A toy truck needs a lid for its chassis that also carries the body shell and the rear suspension's push. Datum: floor under the rear axle; x forward, z up, mm.
- Chassis rim: z 52, x 68.5–178.5, y ±33. Pockets 6.4 wide and 5 deep, with screw holes below, at (64.5, ±34), (100, ±37), (156, ±37).
- Plugs under it reach z 67, with leads looping above.
- Suspension coil, 9.6 outside and 7.2 inside, pushes up at x 45, z 68 with 18 to 32 N. It is squeezed 3.6 on closing.
- The swinging arm strikes at x 40, z 52 with up to 450 N. The gear case on it then reaches forward to x 38.2 at z 69.
- Body posts, leaning 7°: 5.5 across at (50.9, ±7.5, 87.7) and 6.1 at (153.1, ±13, 75.2), screwed from below.
- Leads pass on the right at x 80 ± 4.6 and at x 90.5, where two charging leads of 1.3 mm, one above the other, must be gripped, and at the rear at y 9.5, z 84.
- One person closes it by hand. 100,000 a year.

The lid has to find its pockets before the coil starts to fight the assembler. Its six spigots are therefore 5 mm long, against 3.6 mm of spring squeeze, and each is cored for a tapping screw from below. A peg 8 mm long finds the coil before that.

I mould it in ABS with 2 mm walls, as a shell open below. A raised hood clears the plugs, and a narrow boom runs back over the spring. The boom's rear edge is the stop for the arm. That 450 N acts 24.5 mm behind the rear screws, so a tall gusset ties each rear screw boss to the boom.

The top is cut at 7° to suit the body, and shallow cups locate the four posts. The notches for the leads are open below, so wires are laid in and not threaded. The one for the charging leads grips them by its height: it is 2.3 high for a stack of 2.6, so that lid and rim squeeze the two leads by 0.3. Its draft alone wouldn't hold them: a notch 2.9 high would leave 0.3 free above the stack, and would still be 1.36 wide beside the upper lead. All of this draws straight, so the mould has no slides.

The part in build123d (millimetres):

```python
"""Deck."""

from functools import cache
from math import atan2, cos, hypot, radians, tan
from build123d import *

SIDES = RIGHT, LEFT = -1, 1
ANY = (-500, 500)  # no limit
WALL = 2
DRAFT = 1
FINE_DRAFT = 0.5  # ribs, bosses and bores
SHUT_OFF = 3.5  # edges along which a mould's halves shut on each other
COVE, ROOT = WALL / 2, 0.6  # radii of inside corners: between walls, and at ribs and bosses
PILOT = 2.05
CLEARANCE = 2.9
BOSS = 5.6
LEAD_IN = 0.4
TUB_X = (68.5, 178.5)
TUB_W = 33
RIM_Z = 52
CHEEK_W = 27
DECK_LUGS = [(64.5, 34, CHEEK_W), (100, 37, TUB_W), (156, 37, TUB_W)]  # x, y, and the wall that carries it
DECK_SCREWS = [(x, s * y) for x, y, _ in DECK_LUGS for s in SIDES]
SPIGOT_D = 6
SPIGOT_L = 5
SPIGOT_Z = RIM_Z - SPIGOT_L
BUMP_X = 40  # where the deck's boom stops the arm
SPRING_X = 45
SPRING_D = 9.6
SPRING_TOP = 68
SPRING_PEG = 7
UPPER_PEG = 8
DECK_Z, HOOD_X, HOOD_W, BOOM_X, BOOM_W, BOOM_EDGE = 62, (72, 163), 27.5, 35.2, 14, 81
STEP_X, STEP_W, STEP_Z = (93, 122), 48, 60.5
SOCKET_AT = (80, -37.5)
SOCKET_LEADS = 4.6
CHARGE_NOTCH_X = 90.5
AERIAL_NOTCH = (9.5, 84)
RAKE, BODY_Z = 7, 100
BODY_PLANE = Plane.XY.offset(BODY_Z).rotated((0, RAKE, 0))
SEAT_Z = -6
BED_POSTS = [(52, s * 7.5) for s in SIDES]
BONNET_POSTS = [(155, s * 13) for s in SIDES]


def polygon(*corners):
    """Through corners (x, y) or (x, y, radius)."""
    points = [Vector(c[0], c[1]) for c in corners]
    hand = 1 if sum(a.cross(b).Z for a, b in zip(points, points[1:] + points[:1])) > 0 else -1

    def wire(grow=0):
        turns = []
        for k, corner in enumerate(corners):
            come, go = (points[k] - points[k - 1]).normalized(), (points[(k + 1) % len(points)] - points[k]).normalized()
            tip = points[k] + (come + go).cross(Vector(0, 0, hand)) * (grow / (1 + come.dot(go)))
            bend = atan2(come.cross(go).Z, come.dot(go))
            radius = max(corner[2] + (grow if bend * hand > 0 else -grow), 0.3) if corner[2:] and corner[2] else 0
            leg = radius * tan(abs(bend) / 2)
            turns.append((tip - come * leg, tip + (go - come).normalized() * (hypot(leg, radius) - radius), tip + go * leg, radius))
        edges = []
        for (start, middle, end, radius), after in zip(turns, turns[1:] + turns[:1]):
            edges += [Edge.make_three_point_arc(start, middle, end)] if radius else []
            edges.append(Edge.make_line(end, after[0]))
        return Wire(edges)
    return wire


def rect(x0, x1, y0, y1, radius=0):
    return polygon((x0, y0, radius), (x1, y0, radius), (x1, y1, radius), (x0, y1, radius))


def bar(a, b, width):
    side = (Vector(b) - Vector(a)).normalized().cross(Vector(0, 0, width / 2))
    return polygon(*[(p.X, p.Y) for p in (Vector(a) + side, Vector(b) + side, Vector(b) - side, Vector(a) - side)])


def pad(shape, z0, z1, draft=DRAFT, grow=0, on=Plane.XY, mode=Mode.ADD):
    """The outline at z0, extruded to z1 and narrowing on the way."""
    first = Face(on.offset(z0) * shape(grow))
    if not draft:
        return extrude(first, abs(z1 - z0), dir=on.z_dir * (z1 - z0), mode=mode)
    return loft([first, Face(on.offset(z1) * shape(grow - abs(z1 - z0) * tan(radians(draft))))], ruled=True, mode=mode)


def pocket(shape, z0, z1, draft=DRAFT, grow=0, on=Plane.XY):
    return pad(shape, z0, z1, draft, grow, on, Mode.SUBTRACT)


def bosses(spots, d, z0, z1, draft=FINE_DRAFT, on=Plane.XY, mode=Mode.ADD):
    """Round posts, d across at z0 and narrowing toward z1."""
    high, way = abs(z1 - z0), on.z_dir * (z1 - z0)
    feet = [Plane(on.from_local_coords((x, y, z0)), on.x_dir, way) for x, y in spots]
    add([Solid.make_cone(d / 2, d / 2 - high * tan(radians(draft)), high, foot) if draft else Solid.make_cylinder(d / 2, high, foot) for foot in feet], mode=mode)


def holes(spots, d, z0, z1, draft=0, on=Plane.XY, lead=0):
    """Holes from their mouth at z0 to z1, with a lead-in chamfer if asked."""
    bosses(spots, d, z0, z1, draft, on, Mode.SUBTRACT)
    if lead:
        bosses(spots, d + 2 * lead, z0, z0 + (lead + 0.2) * (1 if z1 > z0 else -1), 45, on, Mode.SUBTRACT)


def pilots(spots, z0, z1, on=Plane.XY, d=PILOT):
    """Cored holes for tapping screws."""
    holes(spots, d, z0, z1, FINE_DRAFT, on, LEAD_IN)


def round_inside(part, radius, x=ANY, y=ANY, z=ANY):
    """Fillets the sharp inside corners that lie within these limits; those of y hold on both sides."""
    within = lambda p: all(min(span) - 0.01 < v < max(span) + 0.01 for v, span in zip((p.X, abs(p.Y), p.Z), (x, y, z)))
    sides = {}
    for face in part.faces():
        for edge in face.edges():
            if all(within(vertex) for vertex in edge.vertices()) and edge.length > 0.01 and within(edge @ 0.5):
                sides.setdefault(edge, []).append(face.normal_at(edge @ 0.5))
    fillet([edge for edge, normals in sides.items() if normals[0].cross(normals[-1]).dot(edge % 0.5) < -0.5], radius)


@cache
def rounded_pad(corners, z0, z1, radius, draft=DRAFT, grow=0):
    """A drafted block whose far edges are rounded."""
    with BuildPart() as block:
        pad(polygon(*corners), z0, z1, draft, grow)
        fillet(block.edges().group_by(Axis.Z)[-1 if z1 > z0 else 0], radius)
    return block.part


def box_corners(x0, x1, y0, y1, radius):
    return (x0, y0, radius), (x1, y0, radius), (x1, y1, radius), (x0, y1, radius)


def gusset(start, end, z, high, low=2.5, root=0):
    """An upright rib on the level z that falls from its start to its end; where it stands on a floor, its root has a radius."""
    run, half = Vector(end) - Vector(start), 0.9
    foot = [(half + root + 0.1, -0.5), (half + root + 0.1, 0), (half, 0, root)] if root else [(half, -0.5)]
    side = [*foot, (half - high * tan(radians(DRAFT)), high)]
    across = Plane((*start, z), Vector(0, 0, 1).cross(run), run)
    rib = pad(polygon(*side, *[(-y, *rest) for y, *rest in side[::-1]]), 0, run.length, 0, on=across, mode=Mode.PRIVATE)
    add(rib.split(Plane((*start, z + high), z_dir=run.normalized() * (high - low) + Vector(0, 0, run.length)), Keep.BOTTOM))


@cache
def deck_hull(inset):
    """The deck's outside, or with an inset the room in it."""
    with BuildPart() as deck:
        add(rounded_pad(box_corners(*TUB_X, -TUB_W, TUB_W, 4), RIM_Z, DECK_Z - inset, 3 - inset, grow=-inset))
        for s in SIDES:  # side steps
            add(rounded_pad(box_corners(*STEP_X, s * (TUB_W - 8), s * STEP_W, 3), RIM_Z, STEP_Z - inset, ROOT, grow=-inset))
        pad(rect(*HOOD_X, -HOOD_W, HOOD_W, 4), RIM_Z, BODY_Z, grow=-inset)
        pad(rect(BOOM_X, HOOD_X[0] + 8, -BOOM_W, BOOM_W, 3), RIM_Z, BODY_Z, grow=-inset)
        split(bisect_by=BODY_PLANE.offset(SEAT_Z - inset), keep=Keep.BOTTOM)
    return deck.part


BOOM_SLOPE = polygon((BOOM_X - 60, RIM_Z - 60), (BUMP_X, RIM_Z - 60), (BUMP_X, RIM_Z),
                     (BUMP_X - (BOOM_EDGE - RIM_Z) * tan(radians(SHUT_OFF)), BOOM_EDGE), (BOOM_X - 60, BOOM_EDGE))


def deck_notches():
    """Open below, so that the leads are laid in: two for the socket's, and narrow ones for the charging leads and the aerial's."""
    notch = lambda x, wide, high: pad(rect(x - wide / 2, x + wide / 2, -TUB_W - 1, 3 - TUB_W), RIM_Z, RIM_Z + high, 3, mode=Mode.PRIVATE)
    y, z = AERIAL_NOTCH
    return [*[notch(SOCKET_AT[0] + s * SOCKET_LEADS, 3.2, 5.5) for s in SIDES], notch(CHARGE_NOTCH_X, 1.6, 2.3),  # lower than its two leads' stack of 2.6, which it squeezes on the rim
            pad(rect(BOOM_X - 1, BOOM_X + 4, y - 0.8, y + 0.8), z - 4, z + 0.6, SHUT_OFF, mode=Mode.PRIVATE)]


roof = BODY_Z + (SEAT_Z - WALL / 2) / cos(radians(RAKE)) - SPRING_X * tan(radians(RAKE))  # over the spring
with BuildPart() as deck:
    add(deck_hull(0))
    round_inside(deck, COVE, y=(0, HOOD_W), z=(DECK_Z, BODY_Z))
    add(deck_hull(WALL), mode=Mode.SUBTRACT)
    round_inside(deck, COVE, z=(DECK_Z + 1, BODY_Z))
    pocket(BOOM_SLOPE, -TUB_W, TUB_W, 0, on=Plane.XZ)  # clears the gear case on full bump
    bosses([(SPRING_X, 0)], SPRING_D + 1.6, roof, SPRING_TOP, DRAFT)  # spring seat
    bosses([(SPRING_X, 0)], SPRING_PEG, SPRING_TOP, SPRING_TOP - UPPER_PEG, 10)  # finds the spring before it presses
    holes([(SPRING_X, 0)], SPRING_D - 2.2, roof + 3, SPRING_TOP + WALL, DRAFT)
    holes([(SPRING_X, 0)], 4, SPRING_TOP + WALL, SPRING_TOP - UPPER_PEG + WALL, 8)

    # screw bosses whose spigots enter the chassis's lugs before the spring presses; the rear two are braced to the boom
    (rear, rear_y, _), (middle, middle_y, _), (front, front_y, _) = DECK_LUGS
    for s in SIDES:
        gusset((rear, s * (BOOM_W - 1.2)), (rear, s * (rear_y - 1.5)), RIM_Z + 0.5, 24, 6.5)
    round_inside(deck, ROOT, x=(rear - 1, rear + 1))
    for s in SIDES:
        pad(bar((rear + 1.5, s * (rear_y - 0.7)), (TUB_X[0] + 1.7, s * (TUB_W - 2.2)), 2), RIM_Z, DECK_Z - 3.5)
        pad(bar((front, s * front_y), (front, s * (TUB_W - 1)), 2.4), RIM_Z, DECK_Z - 3.5)
        bosses([(rear, s * rear_y), (front, s * front_y)], SPIGOT_D, RIM_Z, STEP_Z)
        bosses([(middle, s * middle_y)], SPIGOT_D + 0.12, STEP_Z - WALL, RIM_Z)
    bosses(DECK_SCREWS, SPIGOT_D, RIM_Z, SPIGOT_Z + 1)
    bosses(DECK_SCREWS, SPIGOT_D - 0.07, SPIGOT_Z + 1, SPIGOT_Z, 25)
    pilots(DECK_SCREWS, SPIGOT_Z, STEP_Z - 2)
    add(deck_notches(), mode=Mode.SUBTRACT)

    # cups that locate the body's posts
    for posts, d in ((BED_POSTS, BOSS), (BONNET_POSTS, BOSS + 0.6)):
        bosses(posts, d + 4.4, SEAT_Z - 0.5, SEAT_Z + 1.5, 12, BODY_PLANE)
        holes(posts, d + 0.7, SEAT_Z + 1.5, SEAT_Z, 10, BODY_PLANE)
    for x, y in BED_POSTS + BONNET_POSTS:
        at = BODY_PLANE.from_local_coords((x, y, SEAT_Z - WALL / 2))
        holes([(at.X, at.Y)], CLEARANCE + 0.3, at.Z + 2, at.Z - 2)

result = deck.part
```
